This is the middle section of a micro servo's housing, 23 x 11.5 mm outside, clamped between a bottom cover at z = 6.6 and a top cover at z = 14.7. Both covers have 0.8 mm walls, and the bottom one is 22.8 mm long outside. Measured from the housing's centre, and upward from its underside, it holds a motor at x = -6 (can 8 x 10 x 11.1 mm, front face at z = 13.8, nose 3.0 mm) and a potentiometer at x = 5.75 (8 mm across, square toward the motor and round toward the lead, 3 high, bush 2.0 mm). It also holds two gear pins: 1.2 mm at (-0.25, 0), with its foot at z = 12.7, and 0.8 mm at (-4.93, 2.70). Gears and the output's 2.5 mm collar rest at z = 14.8. Four 1.2 mm screws pass at (±10.2, ±4.45), and a lead of three 0.8 mm cores leaves at the +x end through a slot in the bottom cover with its floor at z = 3.2, 2.6 mm wide there and opening upward at 4 degrees a side. Expect 30 N sideways on the bush, 25 N on the larger pin and 30 N down on the collar, outdoors. The spacings of pins, motor and bush must hold within 0.04 mm; 200,000 a year.

The gear centres decide this part. It is injection moulded in PBT-GF30, which stays stable in the wet and stiff beside a warm motor. The seats for pins, motor nose and bush are cored small, then reamed together in one jig, because moulded holes are too loose.

The deck is 0.9 mm thick, with pads 0.1 mm high so that only these rub. The larger pin needs more grip than the deck gives, so its seat runs 2.1 mm deep into a 2.6 mm boss. Pins and bush are only 0.01 to 0.02 mm tight, as the filled plastic stretches little.

Walls are 0.8 mm, 0.65 beside the motor's round sides, and thinnest outside the screw holes: 0.63 at the lower seam and 0.55 at the deck. Ribs of 0.8 mm steady the motor and potentiometer; two of these and two more beside the lead run 1 mm past the lower seam to guide the cover. A tongue at the lead end stops 0.65 mm above the slot's floor and so pinches the 0.8 mm cores.

The model, in build123d:

```python
"""Middle case."""

import math
from typing import NamedTuple
from build123d import *

CASE_L = 23.0
CASE_W = 11.5
CORNER_R = 0.8
WALL, FLOOR = 0.8, 0.8  # as in the top cover, where the wheels pass close to the sides
ROOM_L, ROOM_W, ROOM_R, ROOT_R = CASE_L - 2 * WALL, CASE_W - 2 * WALL, 0.4, 0.25
DRAFT = 0.5
LIP_DRAFT = 3
SEAM_Z = 6.6
DECK_Z = 14.7
LIP_PLAY, GUIDE_PLAY, LEAD_IN = 0.1, 0.05, 0.2
OUTPUT_X, CENTRES = 5.75, 6.0
PIN_X = OUTPUT_X - CENTRES
BASE_L = CASE_L - 0.2
SLOT_W, SLOT_Z, SLOT_DRAFT, LEAD_PINCH = 2.6, 3.2, 4, 0.15  # way out for the lead
SCREW_X, SCREW_Y = 10.2, 4.45
SCREW_HOLE = 1.35
POST_R = 1.45
POST_GAP = 1.0
SCREW_PLACES = [(sx * SCREW_X, sy * SCREW_Y) for sx in (-1, 1) for sy in (-1, 1)]
DECK_T, PAD_H, RIB_T = 0.9, 0.1, 0.8
UNDER_DECK_Z = DECK_Z - DECK_T
LIP_H, END_LIP_L, SIDE_LIP_L, SIDE_LIP_X = 0.6, 5.0, 4.0, 6.3
GUIDE_H, GUIDE_L, END_GUIDE_Y, PARTITION_Z = 1.0, 0.9, 2.5, 9.0
MOTOR_X = -6.0
MOTOR_D = 10.0
MOTOR_FLATS = 8.0
MOTOR_NOSE_D = 3.0
MOTOR_PLAY, MOTOR_NOSE_PLAY = 0.04, 0.02
POT_D = 8.0
POT_BUSH_D = 2.0
POT_PLAY = 0.03
MAIN_PIN_D = 1.2
MAIN_PIN_Z = 12.7
SHORT_PIN_D = 0.8
PIN_PRESS = 0.01
BUSH_PRESS = 0.02
MAIN_SEAT_D, SHORT_SEAT_D, BUSH_SEAT_D = MAIN_PIN_D - PIN_PRESS, SHORT_PIN_D - PIN_PRESS, POT_BUSH_D - BUSH_PRESS
MOTOR_SEAT_D = MOTOR_NOSE_D + MOTOR_NOSE_PLAY
PIN_BOSS_D = 2.6


class Teeth(NamedTuple):
    module: float
    count: int
    shift: float
    pressure_angle: float
    addendum: float
    dedendum: float

    @property
    def pitch_r(self):
        return self.module * self.count / 2

    @property
    def tip_r(self):
        return self.pitch_r + self.module * (self.addendum + self.shift)

    @property
    def root_r(self):
        return self.pitch_r - self.module * (self.dedendum - self.shift)


WHEEL_ADDENDUM, ROOT_CLEARANCE = 1.1, 0.3  # in modules


def stage(module, pinion, wheel, shift, addendum, pressure_angle=20):
    """A pinion and the wheel that it drives, shifted by equal and opposite amounts; the pinion's addendum leaves it a tip land."""
    return (Teeth(module, pinion, shift, pressure_angle, addendum, WHEEL_ADDENDUM + ROOT_CLEARANCE),
            Teeth(module, wheel, -shift, pressure_angle, WHEEL_ADDENDUM, addendum + ROOT_CLEARANCE))


MOTOR_PINION, WHEEL_1 = stage(0.2, 10, 19, 0.4, 0.95)
PINION_1, WHEEL_2 = stage(0.2, 9, 45, 0.55, 0.85)
GEAR_2_Z = DECK_Z + PAD_H


def short_pin_place():
    """The short pin stands one centre distance from the motor and one from the main pin."""
    to_motor, to_pin = MOTOR_PINION.pitch_r + WHEEL_1.pitch_r, PINION_1.pitch_r + WHEEL_2.pitch_r
    base = PIN_X - MOTOR_X
    along = (base**2 + to_motor**2 - to_pin**2) / (2 * base)
    return MOTOR_X + along, math.sqrt(to_motor**2 - along**2)


OUTPUT_AT, PIN_AT, SHORT_PIN_AT, MOTOR_AT = (OUTPUT_X, 0), (PIN_X, 0), short_pin_place(), (MOTOR_X, 0)
THRUST_PADS = [(PIN_AT, MAIN_PIN_D), (SHORT_PIN_AT, SHORT_PIN_D), (OUTPUT_AT, PIN_BOSS_D / 2)]  # place and radius
WIRE_D = 0.8
BASE = (Align.CENTER, Align.CENTER, Align.MIN)


def level(z):
    return Plane.XY.offset(z)


def lean(height, angle=DRAFT):
    """How far a drafted wall moves over this height."""
    return height * math.tan(math.radians(angle))


def heading(start, end):
    return math.degrees(math.atan2(end[1] - start[1], end[0] - start[0]))


def drafted(outline, height, angle=DRAFT):
    """A level outline raised (or sunk) by height, its sides leaning in by the draft angle."""
    way = (0, 0, math.copysign(1, height))
    prisms = []
    for face in outline.faces():
        with BuildPart() as prism:
            extrude(face, amount=abs(height), dir=way)
            sides = prism.faces().filter_by(lambda f: abs(f.normal_at().Z) < 0.01)
            draft(sides, Plane(face.center(), z_dir=way), angle)
        prisms.append(prism.part)
    return prisms


def corner_blocks(z, reach_x, reach_y, radius, ends=(-1, 1)):
    """Outlines that fill the case's corners, from reach_x and reach_y outward."""
    size = 6
    with BuildSketch(level(z)) as blocks:
        with Locations(*[(sx * (reach_x + size / 2), sy * (reach_y + size / 2)) for sx in ends for sy in (-1, 1)]):
            RectangleRounded(size, size, radius)
    return blocks.sketch


def posts(z, radius=POST_R):
    return corner_blocks(z, SCREW_X - radius, SCREW_Y - radius, radius)


def motor_relief(z_closed, z_open):
    """Room for the round sides of the motor's can, drafted toward the open end; the two screw holes beside it open into it."""
    height, radius = abs(z_open - z_closed), MOTOR_D / 2 + MOTOR_PLAY
    with BuildPart() as relief:
        with Locations(Plane((*MOTOR_AT, z_closed), x_dir=(1, 0, 0), z_dir=(0, 0, z_open - z_closed))):
            Cone(radius, radius + lean(height), height, align=BASE)
            Box(MOTOR_FLATS + WALL, CASE_W, height, align=BASE, mode=Mode.INTERSECT)
        with BuildSketch(level(z_closed)) as gaps:
            for screw in SCREW_PLACES[:2]:
                with Locations(screw):
                    Rectangle(2 * POST_R, POST_GAP, rotation=heading(screw, MOTOR_AT), align=(Align.MIN, Align.CENTER))
        add(drafted(gaps.sketch, z_open - z_closed, -DRAFT))
        with Locations(*[(*screw, min(z_closed, z_open)) for screw in SCREW_PLACES[:2]]):
            Cylinder(SCREW_HOLE / 2, height, align=BASE)
    return relief.part


def slot_outline(z0, z1, play=0.0):
    """The lead's slot in the end wall between two heights; it opens upward."""
    low, high = (SLOT_W / 2 + lean(z - SLOT_Z, SLOT_DRAFT) - play for z in (z0, z1))
    with BuildSketch(Plane.YZ) as slot:
        Polygon((-low, z0), (low, z0), (high, z1), (-high, z1), align=None)
    return slot.sketch


def middle_case_room():
    """The hollow under the deck, with the pockets of motor and potentiometer"""
    depth = UNDER_DECK_Z - SEAM_Z
    flat = MOTOR_FLATS / 2 + MOTOR_PLAY
    with BuildPart() as room:
        with BuildSketch(level(SEAM_Z)):
            RectangleRounded(ROOM_L, ROOM_W, ROOM_R)
        extrude(amount=depth, taper=DRAFT)
        add(drafted(posts(UNDER_DECK_Z), -depth), mode=Mode.SUBTRACT)
        fillet(room.edges().group_by(Axis.Z)[-1], ROOT_R)
        add(motor_relief(UNDER_DECK_Z, SEAM_Z))
        # Partition along the motor's flat, and the boss of the main pin
        with BuildSketch(level(UNDER_DECK_Z)):
            with Locations((MOTOR_X + flat + RIB_T / 2, 0)):
                Rectangle(RIB_T, CASE_W)
        extrude(amount=PARTITION_Z - UNDER_DECK_Z, taper=DRAFT, mode=Mode.SUBTRACT)
        with BuildSketch(level(UNDER_DECK_Z)):
            with Locations(PIN_AT):
                Circle(PIN_BOSS_D / 2)
            with Locations(((MOTOR_X + flat + OUTPUT_X - POT_D / 2) / 2, 0)):
                Rectangle(OUTPUT_X - POT_D / 2 - MOTOR_X - flat - 2 * POT_PLAY, RIB_T)
        extrude(amount=MAIN_PIN_Z - FLOOR - UNDER_DECK_Z, mode=Mode.SUBTRACT)
    return room.part


flat = MOTOR_FLATS / 2 + MOTOR_PLAY
guide_x, guide_y = BASE_L / 2 - WALL - GUIDE_PLAY, ROOM_W / 2 - GUIDE_PLAY
lip_x, lip_y = ROOM_L / 2 - LIP_PLAY - RIB_T / 2, ROOM_W / 2 - LIP_PLAY - RIB_T / 2
with BuildPart() as case:
    with BuildSketch(level(SEAM_Z)):
        RectangleRounded(CASE_L, CASE_W, CORNER_R)
    extrude(amount=DECK_Z - SEAM_Z, taper=DRAFT)
    add(middle_case_room(), mode=Mode.SUBTRACT)
    # Ribs that hold the potentiometer's sides and the motor's outer flat, and two beside the lead that lean on the posts
    side_rib_x, taper = OUTPUT_X - POT_D / 4, lean(UNDER_DECK_Z - SEAM_Z)
    side_in, side_out = POT_D / 2 + POT_PLAY + taper, (CASE_W - WALL) / 2
    end_in, end_out = flat - MOTOR_X + taper, (CASE_L - WALL) / 2
    with BuildSketch(level(SEAM_Z)):
        with Locations(*[(side_rib_x, sy * (side_in + side_out) / 2) for sy in (-1, 1)]):
            Rectangle(RIB_T, side_out - side_in)
        with Locations((-(end_in + end_out) / 2, 0)):
            Rectangle(end_out - end_in, RIB_T)
        with Locations(*[(guide_x - GUIDE_L, sy * (END_GUIDE_Y + RIB_T / 4)) for sy in (-1, 1)]):
            Rectangle(end_out - guide_x + GUIDE_L, 1.5 * RIB_T, align=(Align.MIN, Align.CENTER))
    extrude(amount=UNDER_DECK_Z - SEAM_Z, taper=-DRAFT)
    # Four of the ribs run on past the seam and guide the bottom cover
    with BuildSketch(level(SEAM_Z)):
        with Locations(*[(side_rib_x, sy * (side_in + guide_y) / 2) for sy in (-1, 1)]):
            Rectangle(RIB_T, guide_y - side_in)
        with Locations(*[(guide_x - GUIDE_L, sy * END_GUIDE_Y) for sy in (-1, 1)]):
            Rectangle(GUIDE_L, RIB_T, align=(Align.MIN, Align.CENTER))
    extrude(amount=-GUIDE_H, taper=LIP_DRAFT)
    # Tongue that shuts the slot and pinches the lead
    tongue = slot_outline(SLOT_Z + WIRE_D - LEAD_PINCH, SEAM_Z, GUIDE_PLAY)
    extrude(Pos(ROOM_L / 2, 0, 0) * tongue, amount=WALL, dir=(1, 0, 0))
    # Short lips that hinder dirt behind parts of the seam and leave the top cover free to find its pins
    with BuildSketch(level(DECK_Z)):
        with GridLocations(2 * lip_x, 0, 2, 1):
            Rectangle(RIB_T, END_LIP_L)
        with GridLocations(2 * SIDE_LIP_X, 2 * lip_y, 2, 2):
            Rectangle(SIDE_LIP_L, RIB_T)
    extrude(amount=LIP_H, taper=LIP_DRAFT)
    # Thrust pads under the gears and under the output's collar
    for at, radius in THRUST_PADS:
        with Locations((*at, DECK_Z)):
            Cylinder(radius, PAD_H, align=BASE)
    # Seats of pins, motor nose and potentiometer bush
    with Locations((*PIN_AT, GEAR_2_Z)):
        CounterSinkHole(MAIN_SEAT_D / 2, MAIN_PIN_D / 2 + PAD_H, GEAR_2_Z - MAIN_PIN_Z, 60)
    with Locations((*SHORT_PIN_AT, GEAR_2_Z)):
        CounterSinkHole(SHORT_SEAT_D / 2, SHORT_PIN_D / 2 + PAD_H, DECK_T + PAD_H, 60)
    for at, d in ((MOTOR_AT, MOTOR_SEAT_D), (OUTPUT_AT, BUSH_SEAT_D)):
        with Locations((*at, UNDER_DECK_Z)):
            Cylinder(d / 2, DECK_T + PAD_H, align=BASE, mode=Mode.SUBTRACT)
            Cone(d / 2 + LEAD_IN / 2, d / 2, LEAD_IN, align=BASE, mode=Mode.SUBTRACT)
    with Locations(*[(x, y, SEAM_Z) for x, y in SCREW_PLACES]):
        Cylinder(SCREW_HOLE / 2, DECK_Z - SEAM_Z, align=BASE, mode=Mode.SUBTRACT)

result = case.part
```
